300 doors a year for a vacuum oven. Each holds a floating window; air presses the glass straight on the chamber, so that load bypasses the door. From the window's centre, x runs towards the latch and z up; y runs forward from the cabinet's face.

The pane is 380 x 380 x 15 mm and weighs 53 N. Four M6 guides with 34 mm retainers hold it at x ±184, z ±184; their springs push forward at y 49 with 65 N in all. It stands on two M5-studded rests at x ±100, y 22. Outside, a 314 mm square shield has holes at x ±145, z ±145.

Hinge leaves lie on top and bottom, at z ±206, with M6 bolts at x -161 and -31, y 34. The hinge axis is at x -206. An 80 N magnet, 25 mm across, meets the door at x 211, y 49. The handle's M5 holes are at x 211, z ±64. It takes 150 N with the door open.

The door is a shallow pan of 2.5 mm DC01 steel, laser cut, braked and powder coated. Steel matters here, because the magnet grips the door's own sheet; aluminium or stainless 304 would need an extra plate.

A pull on the open door's handle gives 150 x 0.417 = 63 Nm about the hinge. Flanges on all four sides make the pan 45.5 mm deep and stiffen it. The top and bottom ones also carry the hinge leaves, and the bottom one the pane's rests. The flanges meet at the corners with 0.3 mm of play, so no welding is needed, and end 6 mm from the cabinet.

The pan is 412 mm high and 436 mm wide. It reaches 24 mm further on the latch side, to x 230, because the magnet needs room beside the pane. There it has 8.5 mm to the glass and 4 mm to the flange.

The window opening is 270 mm square. The pane overlaps it by 55 mm all round and cannot fall out through it; the shield overlaps it by 22 mm.

CAD program (CadQuery, mm):

```python
"""Door."""

import cadquery as cq

PANEL = 2.5
PLAY = 0.3
CLINCH_M4 = 5.4
CLINCH_M6 = 8.7
DOOR_HALF, DOOR_REACH, DOOR_GAP, DOOR_IN = 206, 230, 6, 49
DOOR_OUT = DOOR_IN + PANEL
WINDOW = 270
SHIELD_R = 12
SHIELD_SCREW = 145
RESTS = [(-100, 22), (100, 22)]
GUIDE = 184
HINGE_Y = 24
LEAF_SLOTS = [(45, 10), (175, 10)]
CATCH_X = 211
HANDLE_SPAN = 128
EARTH_D = 5
SIDES = (-1, 1)


def corners(a):
    return [(i * a, j * a) for i in SIDES for j in SIDES]


LEAF_BOLTS = [(x - DOOR_HALF, y + HINGE_Y) for x, y in LEAF_SLOTS]


def holes(plane, origin, points, d, reach=5):
    return cq.Workplane(plane, origin=origin).pushPoints(points).circle(d / 2).extrude(reach, both=True)


def trough(width, depth, t, length):
    """Sheet folded square to a trough along Z, open towards -Y, with an inside radius of one thickness."""
    outer = cq.Workplane("XY").box(width, depth, length).edges("|Z and >Y").fillet(2 * t)
    inner = (
        cq.Workplane("XY", origin=(0, -t / 2, 0))
        .box(width - 2 * t, depth - t, length)
        .edges("|Z and >Y")
        .fillet(t)
    )
    return outer.cut(inner)


t, skin, half = PANEL, DOOR_IN + PANEL / 2, DOOR_HALF - PANEL / 2
wide, high, middle = DOOR_REACH + DOOR_HALF, 2 * DOOR_HALF, (DOOR_REACH - DOOR_HALF) / 2
depth = DOOR_OUT - DOOR_GAP
centre = (middle, DOOR_GAP + depth / 2, 0)

upright = trough(wide, depth, t, high - 4 * t).translate(centre)
level = trough(high, depth, t, wide - 4 * t).rotate((0, 0, 0), (0, 1, 0), 90).translate(centre)

# the flanges run on to close the corners
rim = cq.Workplane("XZ", origin=(middle, DOOR_GAP, 0))
run = DOOR_GAP + t - DOOR_IN
side_flanges = rim.rarray(wide - t, 1, 2, 1).rect(t, high - 2 * (t + PLAY)).extrude(run)
end_flanges = rim.rarray(1, high - t, 1, 2).rect(wide - 2 * (t + PLAY), t).extrude(run)

window = cq.Workplane("XZ").rect(WINDOW, WINDOW).extrude(-DOOR_OUT).edges("|Y").fillet(SHIELD_R)

result = (
    upright.union(level)
    .union(side_flanges)
    .union(end_flanges)
    .cut(window)
    .cut(holes("XZ", (0, skin, 0), corners(GUIDE), 6 + PLAY))
    .cut(holes("XZ", (0, skin, 0), corners(SHIELD_SCREW), CLINCH_M4))
    .cut(holes("XZ", (0, skin, 0), [(CATCH_X, s * HANDLE_SPAN / 2) for s in SIDES], 5.5))
    .cut(holes("XY", (0, 0, 0), LEAF_BOLTS, CLINCH_M6, DOOR_HALF))
    .cut(holes("XY", (0, 0, -half), RESTS, EARTH_D))
)
```
